A press pushes rivets out of saw chain laid on its side. This loose block supports the chain, and the user slides it under the punch by hand. The lower side link lies in a seat, and the drive links rest on either side of it. Six seat widths are needed: 5.92 and 6.48 mm for small chain, whose rivet heads are up to 5.56 mm, and 7.54, 8.28, 8.76 and 9.88 mm for larger chain, with heads up to 7.14 mm. The pushed rivet must drop through the block into an 11 mm hole in the base below. The next link's cutter must not foul the supports. The punch's tip stops 16.2 mm above the base, with a force of up to 4 kN. A fixed plate stands 26 mm to one side of the punch line. Make 3,000 a year.

Six seats in a row would make a long block, so I put three on each of two opposite faces and let the user turn it over. It is sawn from 16 mm square bar, 46 mm long. The height leaves 0.2 mm under the punch's tip, and with a middle seat in use the end reaches 23 mm, clear of the fixed plate. For an outer seat the user turns the short end, 9 mm, towards that plate.

The seats are open slots at 14 mm centres, 6.5 mm deep, milled straight through. They leave a 3 mm web. Each pair of slots, one above the other, shares a hole: 5.8, 7.4 and 8.5 mm. Each hole passes the heads of both its chains and is narrower than both slots.

Between the slots, the lands are cut down to 9 mm wide for a depth of 4 mm, which makes room for the next cutter. The smallest is then 4.9 × 9 mm, and half of 4 kN on it is 45 MPa. The drive links' edges press harder locally, so the block is 42CrMo4, hardened.

The part in CadQuery (millimetres):

```python
"""Anvil."""

import cadquery as cq

EDGE = 0.5
ANVIL_L, ANVIL_W, ANVIL_H = 46, 16, 16
SLOT_PITCH, SLOT_DEPTH = 14, 6.5
SLOTS = [(7.54, 8.76, 6.48), (8.28, 9.88, 5.92)]  # for 3/8, 7/16, .325 inch saw chain above, .404, 1/2, 1/4 below
RIVET_HOLES = (7.4, 8.5, 5.8)  # each passes the rivet heads of its two slots
LAND_W, LAND_H = 9, 4  # the inner lands are narrowed to clear the next link's cutter

anvil = cq.Workplane("XY").box(ANVIL_L, ANVIL_W, ANVIL_H, centered=(True, True, False))

for z, widths in zip((ANVIL_H, 0), SLOTS):
    for k, width in enumerate(widths, -1):
        slot = (
            cq.Workplane("XY", origin=(k * SLOT_PITCH, 0, z))
            .box(width, ANVIL_W, 2 * SLOT_DEPTH)
            .edges("|Y")
            .fillet(EDGE)
        )
        anvil = anvil.cut(slot)

lands = (
    cq.Workplane("YZ", origin=(0, 0, ANVIL_H / 2))
    .rarray(2 * LAND_W, ANVIL_H, 2, 2)
    .box(LAND_W, 2 * LAND_H, 2 * SLOT_PITCH)
    .edges("|X")
    .fillet(EDGE)
)
anvil = anvil.cut(lands)

for k, d in enumerate(RIVET_HOLES, -1):
    anvil = anvil.cut(cq.Workplane("XY").center(k * SLOT_PITCH, 0).circle(d / 2).extrude(ANVIL_H))

result = anvil
```
